We need the link of a toy robot's track: 31 of them make a loop, and a child closes and opens it by hand. With two loops in each of 50,000 kits, that is 3.1 million a year.

Datum: the line between a link's two hinges, 12 mm apart.

- Sprockets have ten or six teeth, 3.8 mm thick, with tips 40.6 and 25 mm across. Their notches, 4.5 mm across, lie on the hinge circles (radius 19.4 and 12 mm) and take a round bar of 4 mm at each hinge. Beside the ten-tooth sprocket's teeth is a rim 29 mm across; beside the six-tooth one's is a collar of 13.6 mm.
- The ground is 3.5 mm below the hinge line.
- Add-on pieces plug into two 4.9 mm holes, 16 mm apart across the track.
- Width: at most 40 mm, centred on the sprockets' teeth.

The pull is 7 N when a motor stalls. The robot turns by skidding, so the track is pushed sideways and must not climb off.

Snapping, hinging and sliding on sprockets all suit acetal. At 3.1 million a year the link must be a single moulding with no pin to fit.

One end has a 4 mm barrel, 9.6 mm wide, for the sprocket's notch, with a 2.4 mm pivot on each side. The other has two clips with a 2.6 mm bore and a 1.8 mm mouth, so they spring over the next link's pivots. The mouths open away from the ground, across the direction of pull, so tension doesn't unclip them.

Two ribs stand 4.4 mm apart and rise 1.9 mm above the hinge line. The teeth run between them with 0.3 mm of play a side, which keeps the track on in a turn. Below the teeth the link is relieved to 2.3 mm under the hinge line; the six-tooth sprocket needs 2.1.

The tread is 38.4 mm wide and 2 mm thick, with shallow pockets. Core pins form the clips' bores.

The part in CadQuery (millimetres):

```python
"""Track link. Hinge lines along x at z = 0, tread below: a barrel with two pivots toward +y, two clips toward -y."""

import cadquery as cq

PITCH = 8
HOLE_D = 4.9
RECESS_D = 6  # the shallow recess round each add-on hole, on the ground side
LINK_PITCH = 12
LINK_W, LINK_L = 38.4, 11.2
TREAD = 3.5  # from the hinge line to the ground
LINK_T = 2
BARREL_D, BARREL_W = 4, 9.6
PIVOT_D = 2.4
CLIP_D, CLIP_W, CLIP_MOUTH = 5, 2.5, 1.8
LINK_PLAY, PIVOT_PLAY = 0.3, 0.2
SPROCKET_T = 4
GUIDE_T, GUIDE_TOP = 1.4, 1.9  # two ribs that run on each side of the sprockets' teeth
TOOTH_WAY, TOOTH_ROOM = SPROCKET_T + 0.4, 2.3  # between the ribs, and below the hinge line

hinge, clip = LINK_PITCH / 2, BARREL_W / 2 + LINK_PLAY
reach = clip + CLIP_W
clip_x = clip + CLIP_W / 2
ground = cq.Workplane("XY", origin=(0, 0, -TREAD))

link = (
    ground.rect(LINK_W, LINK_L).extrude(LINK_T)
    .edges("|Z").fillet(0.8)
    .cut(ground.pushPoints([(0, -hinge)]).rect(2 * clip, BARREL_D + 2 * LINK_PLAY).extrude(LINK_T))
    .cut(
        ground.pushPoints([(-clip_x, hinge), (clip_x, hinge)])
        .rect(CLIP_W + 2 * LINK_PLAY, CLIP_D + LINK_PLAY)
        .extrude(LINK_T)
    )
    .union(ground.pushPoints([(0, hinge - 0.5)]).rect(BARREL_W, 2.6).extrude(LINK_T))
    .cut(ground.pushPoints([(-PITCH, 0), (PITCH, 0)]).circle(HOLE_D / 2).extrude(LINK_T))
)

# the tread's pockets
link = link.cut(ground.rarray(LINK_W - 8.6, 4.9, 2, 2).rect(6.6, 3.9).extrude(0.9))
grooves = (
    ground.pushPoints([(0, -1.6), (0, 1.6)]).rect(2 * PITCH - 3, 2.2).extrude(0.4)
    .cut(ground.pushPoints([(-PITCH, 0), (PITCH, 0)]).circle(RECESS_D / 2 + 0.7).extrude(0.4))
)
recesses = ground.pushPoints([(-PITCH, 0), (PITCH, 0)]).circle(RECESS_D / 2).extrude(0.4)
link = link.cut(grooves).cut(recesses)

# its bevelled ends
for side in (-1, 1):
    bevel = (
        cq.Workplane("XZ")
        .polyline([(side * (LINK_W / 2 + x), z - TREAD) for x, z in ((-1.2, 0), (0.1, 0), (0.1, 0.9))])
        .close()
        .extrude(LINK_L, both=True)
    )
    link = link.cut(bevel)

link = link.cut(
    cq.Workplane("XY", origin=(0, 0, -TOOTH_ROOM))
    .box(TOOTH_WAY - 0.1, LINK_L - 3.2, TOOTH_ROOM, centered=(True, True, False))
)
guide_x = (TOOTH_WAY + GUIDE_T) / 2
link = link.union(
    cq.Workplane("XY", origin=(0, 0, LINK_T - TREAD))
    .pushPoints([(-guide_x, 1.1), (guide_x, 1.1)])
    .rect(GUIDE_T, 9)
    .extrude(GUIDE_TOP + TREAD - LINK_T, taper=3)
)

barrel = cq.Workplane("YZ", origin=(0, hinge, 0))
link = (
    link.union(
        cq.Workplane("XY", origin=(0, hinge - BARREL_D / 4, -BARREL_D / 4))
        .box(BARREL_W, BARREL_D / 2, BARREL_D / 2)
    )
    .union(barrel.circle(BARREL_D / 2).extrude(BARREL_W / 2, both=True))
    .union(barrel.circle(PIVOT_D / 2).extrude(reach, both=True))
)

for x in (clip, -reach):
    profile = cq.Workplane("YZ", origin=(x, -hinge, 0))
    mouth = [
        (-CLIP_MOUTH / 2, 0),
        (CLIP_MOUTH / 2, 0),
        (CLIP_MOUTH / 2, 1.3),
        (PIVOT_D / 2 + 0.2, 2.6),
        (-PIVOT_D / 2 - 0.2, 2.6),
        (-CLIP_MOUTH / 2, 1.3),
    ]
    link = link.union(
        profile.circle(CLIP_D / 2).extrude(CLIP_W)
        .union(profile.pushPoints([(CLIP_D / 4, -TREAD / 2)]).rect(CLIP_D / 2, TREAD).extrude(CLIP_W))
        .cut(profile.circle((PIVOT_D + PIVOT_PLAY) / 2).extrude(CLIP_W))
        .cut(profile.polyline(mouth).close().extrude(CLIP_W))
    )

result = link
```
